At the front corners of a drone's supply box, the frame's upright and its two long members are separate pieces, joined only through 1.5 mm laminate walls. Add something on the outside of the side wall that ties them and guards that wall's front edge.

Distances are from the side wall's lower front corner, rearward and up:

- M3 screws into the long members: 22 mm back, at 8.5 and 189.5 mm up.
- M3 screws into the upright: 7 mm back, at 34 and 164 mm up.
- A 3 mm rivet into the upright: 7 mm back, 99 mm up.
- The wall is 204 mm high.
- The box and its cargo weigh 9.4 kg and see about 3 g; the corner also gets knocked in loading.
- It must lie flat, as hands and straps pass there.
- 120 a year, usable on both sides.

Five fixing points in one plane call for a flat plate. Laser-cut 6061 sheet, 1.5 mm thick, gives a metal path between members that otherwise meet only through laminate.

The outline follows the holes. Along the upright it is a strip 14 mm wide, with 7 mm of metal either side of the hole centres. At top and bottom it widens to 27 mm to reach the screws in the long members, with 5 mm beyond them. That makes a shallow C, and leaves the middle of the wall uncovered to save mass.

It runs the full 204 mm, so the whole front edge of the laminate is backed by metal. The lower foot has a sloping inner edge, and all corners are rounded to 2 mm so that they don't catch straps or fingers. That rounds the outline only: straight off the laser, the outer face's edges would stand 1.5 mm proud of the wall, sharp enough to cut a hand or fray a strap. So all edges are broken by 0.3 mm after cutting, on both faces, as either may be the outer one.

There are no bends or countersinks, so turning the blank over gives the other side.

The part in build123d (millimetres):

```python
"""Corner strip. x runs forward and y up from the box's middle; the side wall's lower front corner is at (207, -99)."""

from build123d import *

UP = (0, 0, 1)
BOTH = (-1, 1)
CUT = Mode.SUBTRACT
M3_CLEAR = 3.4
RIVET_HOLE = 3.2
EDGE_BREAK = 0.3  # the laser leaves the edges sharp


def four(x, y):
    return [(a * x, b * y) for a in BOTH for b in BOTH]


BOX_X = 207
BOX_H = 198
PANEL_T = 1.5
RIM = 6  # the walls stand so far above the lid
FRAME_H = BOX_H / 2 - PANEL_T
ANGLE_HOLE = 7
LONG_ANGLE = (2 * BOX_X, (-185, -112, 112, 185))
POST_ANGLE = (170, (-65, 65))


def holes(places, d):
    with Locations(places):
        Circle(d / 2, mode=CUT)


def plate(outline, thickness):
    with BuildPart() as p:
        extrude(outline.sketch, thickness, dir=UP)
    return p.part


LEFT_SCREWS = [(x, s * (FRAME_H - ANGLE_HOLE)) for s in BOTH for x in LONG_ANGLE[1]] + four(BOX_X - ANGLE_HOLE, POST_ANGLE[1][1])
CORNER_SCREWS, CORNER_RIVET = [(x, z) for x, z in LEFT_SCREWS if x >= LONG_ANGLE[1][-1]], (BOX_X - ANGLE_HOLE, 0)

low, high, edge, heel = -BOX_H / 2, BOX_H / 2 + RIM, BOX_X - 2 * ANGLE_HOLE, LONG_ANGLE[1][-1] - 5
with BuildSketch() as s:
    Polygon((heel, low), (BOX_X, low), (BOX_X, high), (heel, high), (heel, high - 20), (edge, high - 20), (edge, low + 24), (heel, low + 16), align=None)
    fillet(s.vertices(), 2)
    holes(CORNER_SCREWS, M3_CLEAR)
    holes([CORNER_RIVET], RIVET_HOLE)

with BuildPart() as strip:
    add(plate(s, PANEL_T))
    for face in (0, -1):  # either may be the outer one
        chamfer(strip.faces().sort_by(Axis.Z)[face].edges(), EDGE_BREAK)

result = strip.part
```
